This is the moving table of a belt axis. Measure from mid-length, the guide's centreline and the tops of its two ball blocks. The blocks are 62 mm wide, centred at ±63 mm along, each with four M6 holes on 32 x 46 mm, threaded 6 mm deep; with end caps they span 199 mm. The fixed beam lies 25 mm below. On top go payloads on eight M6 with 9 H7 centring seats, two rows 20 mm apart at 40 mm pitch, with up to 6,890 N downwards. The top also has eight M5 holes, at ±38 and ±58 mm along and ±27.5 mm across. The belt-side face takes a switch flag on two M5, 140 mm apart and 14 mm down. A belt runs 50 mm to one side. At each end its clamp hangs by a T-shaped head, 26.6 x 3.9 mm on a 22 mm neck, 50 mm long, with its top 10.5 mm down. An M8 screw, 17.5 mm down, draws the clamp inward by up to 8 mm against 1,800 N. We make 1,500 axes a year.

I extrude the table in 6061-T6, whose threads are stronger than those of softer profile alloys, saw it 200 mm long to cover the blocks, and mill it.

Over the blocks it is a 10 mm plate. With 6,890 N midway between the blocks' 74 mm gap, the 65 mm wide plate alone would see 6,890 x 74 / 4 / 1,083 = 118 MPa; the deep belt side stiffens it further. Low-head screws sit 5.3 mm deep and enter the blocks by 5.3 mm, short of the threads' end. The payload holes keep 7.9 mm of thread under their centring seats.

On the belt side a T-channel opens at each end, 22.4 mm wide at the neck and 27 mm at the head. It is 63 mm long, for the 50 mm clamp, its 8 mm of take-up and the rounded inner corners. The M8 thread behind it is 23 mm deep. The underside stays 1 mm above the beam.

CAD program (CadQuery, mm):

```python
"""Slide. x = 0 is mid-length; the guide's centreline is at y = 25, the tops of the ball blocks at z = 101.5, and the belt side at -y."""

import math
import cadquery as cq

SLIDE_L = 200
RAIL_Y, BELT_Y = 25, -25
LEAD_IN = 0.5
EDGE_BREAK = 0.3                        # on the slide's cut edges
DRILL_POINT = 140
PITCH = {2.5: 0.45, 4: 0.7, 5: 0.8, 6: 1, 8: 1.25}
TAP_DRILL = {4: 3.3, 5: 4.2, 6: 5, 8: 6.8}
CLEARANCE = {2.5: 2.9, 4: 4.5, 6: 6.6, 8: 9}
RUN_OUT = 3                             # pitches of drilled hole under a blind thread
SLOT_R = 0.5
RAIL_SEAT_Z = 74.5
BLOCK_W = 62
GUIDE_H = 27
BLOCK_X = 63
BLOCK_HOLES = (32, 46)
SLIDE_BACK, SLIDE_W, SLIDE_TOP, SLIDE_FOOT = 59, 107, 111.5, 77.5
SLIDE_FRONT = SLIDE_BACK - SLIDE_W
LOAD_FACE_W, SLIDE_STEP = 68, 1
SLIDE_FALL_W, SLIDE_FALL, SLIDE_EDGE_R = 25.5, 5, 1.5
BLOCK_TOP = RAIL_SEAT_Z + GUIDE_H
BLOCK_ROOM, BLOCK_LEAD_IN = BLOCK_W + 0.5, 1
BLOCK_SEAT_D = 11
BLOCK_SEAT = 5.3
LOAD_PITCH, LOAD_COUNT = (40, 20), (4, 2)                       # M6 with 9 H7 seats for centring sleeves
CENTRING_D, CENTRING_DEPTH = 9, 2.1
RELIEF_W, RELIEF_H = 9, 1.5
RELIEF_L = 15                           # over the blocks' end caps only, so that the load holes keep the whole plate
SMALL_X, SMALL_PITCH = 48, (20, 55)     # M5
FLAG_PITCH, FLAG_Z = 140, 87.5          # M5, for a switch flag
FLAG_THREAD, FLAG_DEPTH = 7, 8.5        # flat-bottomed, short of the T-channel
CHANNEL_W, CHANNEL_R, CHANNEL_TOP = 22.4, 4.5, 91
TEE_W, TEE_H, TEE_R = 27, 4, 6.5
CHANNEL_L = 63                          # each clamp can be drawn 8 further in
TENSION_Z = 84                          # an M8 screw draws its clamp inward to tension the belt
TENSION_THREAD = 23


def grid(pitches, counts=(2, 2), centre=(0, 0)):
    """The points of a centred rectangular pattern."""
    return [(centre[0] + (i - (counts[0] - 1) / 2) * pitches[0], centre[1] + (j - (counts[1] - 1) / 2) * pitches[1])
            for i in range(counts[0]) for j in range(counts[1])]


BLOCK_POINTS = [p for s in (-1, 1) for p in grid(BLOCK_HOLES, centre=(s * BLOCK_X, RAIL_Y))]
LOAD_POINTS = grid(LOAD_PITCH, LOAD_COUNT, (0, RAIL_Y))
RELIEF_POINTS = grid((SLIDE_L, LOAD_PITCH[1]), centre=(0, RAIL_Y))
SMALL_POINTS = [p for s in (-1, 1) for p in grid(SMALL_PITCH, centre=(s * SMALL_X, RAIL_Y))]


def drilled_depth(size, thread):
    return thread + RUN_OUT * PITCH[size]


def point_length(d):
    return d / 2 / math.tan(math.radians(DRILL_POINT / 2))


def tapped_hole(size, thread, lead_in):
    """A drilled hole from z = 0 down, with its point, its tapped length and its lead-in."""
    d, depth, mouth = TAP_DRILL[size], drilled_depth(size, thread), size / 2
    points = [(0, 0), (mouth + lead_in, 0), (mouth, -lead_in), (mouth, -thread), (d / 2, -thread),
              (d / 2, -depth), (0, -depth - point_length(d))]
    return cq.Workplane("XZ").polyline(points).close().revolve(360, (0, 0, 0), (0, 1, 0))


def slide_blank():
    """The slide's bar, with the reliefs over the blocks' end caps."""
    edge, deck = SLIDE_BACK - LOAD_FACE_W, SLIDE_TOP - SLIDE_STEP
    datum = RAIL_Y - BLOCK_W / 2
    bar = (
        cq.Workplane("YZ")
        .moveTo(SLIDE_FRONT, SLIDE_FOOT)
        .lineTo(datum - BLOCK_LEAD_IN, SLIDE_FOOT)
        .lineTo(datum, SLIDE_FOOT + BLOCK_LEAD_IN)
        .lineTo(datum, BLOCK_TOP)
        .lineTo(datum + BLOCK_ROOM, BLOCK_TOP)
        .lineTo(datum + BLOCK_ROOM, SLIDE_FOOT + BLOCK_LEAD_IN)
        .lineTo(datum + BLOCK_ROOM + BLOCK_LEAD_IN, SLIDE_FOOT)
        .lineTo(SLIDE_BACK, SLIDE_FOOT)
        .lineTo(SLIDE_BACK, SLIDE_TOP)
        .lineTo(edge, SLIDE_TOP)
        .lineTo(edge, deck)
        .lineTo(SLIDE_FRONT + SLIDE_FALL_W, deck)
        .tangentArcPoint((SLIDE_FRONT, deck - SLIDE_FALL), relative=False)
        .close()
        .extrude(SLIDE_L / 2, both=True)
    )
    bar = bar.edges("|X and <Y").edges(">Z").fillet(SLIDE_EDGE_R)
    bar = bar.edges("|X and <Z and (<Y or >Y)").fillet(SLOT_R)
    reliefs = (
        cq.Workplane("XY", origin=(0, 0, BLOCK_TOP))
        .pushPoints(RELIEF_POINTS)
        .slot2D(2 * RELIEF_L, RELIEF_W)
        .extrude(RELIEF_H)
    )
    return bar.cut(reliefs)


# edge breaks round both ends and along the load face
slide = slide_blank().edges("<X or >X or (|X and >Z)").chamfer(EDGE_BREAK)

slide = (
    slide.faces(">Z").workplane(origin=(0, 0, 0))
    .pushPoints(BLOCK_POINTS).cboreHole(CLEARANCE[6], BLOCK_SEAT_D, BLOCK_SEAT)
    .pushPoints(LOAD_POINTS).cboreHole(6, CENTRING_D, CENTRING_DEPTH)
    .pushPoints(SMALL_POINTS).hole(5)
)

# T-channels for the belt clamps, with a lead-in at each mouth
for width, corner, depth in ((CHANNEL_W, CHANNEL_R, CHANNEL_TOP - SLIDE_FOOT), (TEE_W, TEE_R, TEE_H)):
    channels = (
        cq.Workplane("XY", origin=(0, 0, CHANNEL_TOP))
        .pushPoints([(-SLIDE_L / 2, BELT_Y), (SLIDE_L / 2, BELT_Y)])
        .rect(2 * CHANNEL_L, width)
        .extrude(-depth)
        .edges("|Z").fillet(corner)
    )
    slide = slide.cut(channels)
slide = (
    slide.edges("<X or >X")
    .filter(lambda e: all(abs(v.Y - BELT_Y) < TEE_W / 2 + 0.1 and v.Z < CHANNEL_TOP + 0.1 for v in e.Vertices()))
    .chamfer(LEAD_IN)
)

for s in (-1, 1):
    slide = slide.cut(
        tapped_hole(8, TENSION_THREAD, LEAD_IN)
        .rotate((0, 0, 0), (0, 1, 0), s * 90)
        .translate((s * (SLIDE_L / 2 - CHANNEL_L), BELT_Y, TENSION_Z))
    )

slide = (
    slide.faces("<Y").workplane(origin=(0, SLIDE_FRONT, FLAG_Z))
    .pushPoints([(-FLAG_PITCH / 2, 0), (FLAG_PITCH / 2, 0)])
    .cboreHole(TAP_DRILL[5], 5, FLAG_THREAD, FLAG_DEPTH)
)

# the holes' mouths in the load face and the belt side
slide = slide.faces(">Z or <Y").edges("%CIRCLE").chamfer(EDGE_BREAK)

result = slide
```
